A welding positioner's flat, slotted table sometimes has to carry a lathe chuck. Design the piece between them; 20 a year.

- Table: 1,250 mm across, with four radial slots at right angles, 24 mm wide. M20 bolts can clamp anywhere from about 420 to 500 mm radius.
- Chuck: 500 mm, with a 420 mm recess 5 mm deep, six M16 threads on 458 mm and a 200 mm bore. Its screws must go in from the table's side and not touch the table.
- A centring ring carries the weight on the table's axis. It will be pressed in from the chuck's side: seat 200.08 mm, collar 209 mm across and 6 mm long.
- Torque, 9 kN m at most, passes through a 20 mm pin into the table at 380 mm radius, midway between slots.
- 700 A of welding current flows from chuck to table.
- Work of up to 6 t.

The table backs this piece over most of its face, so it can be a plain disc: S355 plate, 950 mm across and 26 mm thick. It is laser-cut and drilled, then milled on both faces. It stays unpainted, because the weld current crosses them.

Four 22 mm holes on 870 mm put the clamp bolts at 435 mm radius, within the slots' clamping range and with 29 mm of rim outside them.

On the chuck side a register stands up 4 mm, 419.9 mm across, and enters the 5 mm recess without bottoming. The 200 mm bore and a 210 × 6 mm recess take the centring ring. They are cut in the same set-up as the register, so chuck and ring share one axis.

The six chuck screws sit in counterbores 17 mm deep. Their 16 mm heads lie 1 mm below the back, and 9 mm of steel is left under them.

The pin's blind hole is 18 mm deep. At 9/0.38 = 24 kN its wall sees 24,000/(20 × 18) = 67 MPa.

CAD program (FreeCAD, mm):

```python
"""Adapter."""

import math
import FreeCAD as App
import Part
from FreeCAD import Vector

CLEAR = {3: 3.4, 4: 4.5, 5: 5.5, 6: 6.6, 8: 9, 10: 11, 12: 13.5, 16: 17.5, 20: 22}
ADAPTER_D, ADAPTER_T, ADAPTER_PCD, COUNTERBORE_D, COUNTERBORE_L = 950, 26, 870, 26, 17
PILOT_COLLAR = 210
PILOT_COLLAR_L = 6
DRIVE_PIN_D = 20
DRIVE_PIN_IN = 18
DRIVE_PIN_AT = (380, 45)
CHUCK_BORE = 200
REGISTER_D = 420
REGISTER_L = 4
CHUCK_PCD = 458
REGISTER_PLAY = 0.1


def sin(angle):
    return math.sin(math.radians(angle))


def cos(angle):
    return math.cos(math.radians(angle))


def polar(radius, angle):
    return radius * cos(angle), radius * sin(angle)


def bolt_circle(diameter, count, first=0, centre=(0, 0)):
    return [(centre[0] + x, centre[1] + y) for x, y in (polar(diameter / 2, first + 360 * k / count) for k in range(count))]


def through(part, points, d):
    """Holes along z through the part that is being built."""
    return part.cut([Part.makeCylinder(d / 2, 1000, Vector(x, y, -500)) for x, y in points])


ADAPTER_HOLES, CHUCK_HOLES = bolt_circle(ADAPTER_PCD, 4), bolt_circle(CHUCK_PCD, 6)

adapter = Part.makeCylinder(ADAPTER_D / 2, ADAPTER_T)
register = Part.makeCylinder((REGISTER_D - REGISTER_PLAY) / 2, ADAPTER_T + REGISTER_L)
adapter = adapter.fuse(register).removeSplitter()
adapter = through(adapter, [(0, 0)], CHUCK_BORE)
adapter = through(adapter, ADAPTER_HOLES, CLEAR[20])
adapter = through(adapter, CHUCK_HOLES, CLEAR[16])
adapter = adapter.cut([Part.makeCylinder(COUNTERBORE_D / 2, COUNTERBORE_L, Vector(x, y, 0)) for x, y in CHUCK_HOLES])
adapter = adapter.cut(Part.makeCylinder(PILOT_COLLAR / 2, PILOT_COLLAR_L, Vector(0, 0, ADAPTER_T + REGISTER_L - PILOT_COLLAR_L)))
adapter = adapter.cut(Part.makeCylinder(DRIVE_PIN_D / 2, DRIVE_PIN_IN, Vector(*polar(*DRIVE_PIN_AT), 0)))

result = adapter.removeSplitter()
Part.show(result)
```
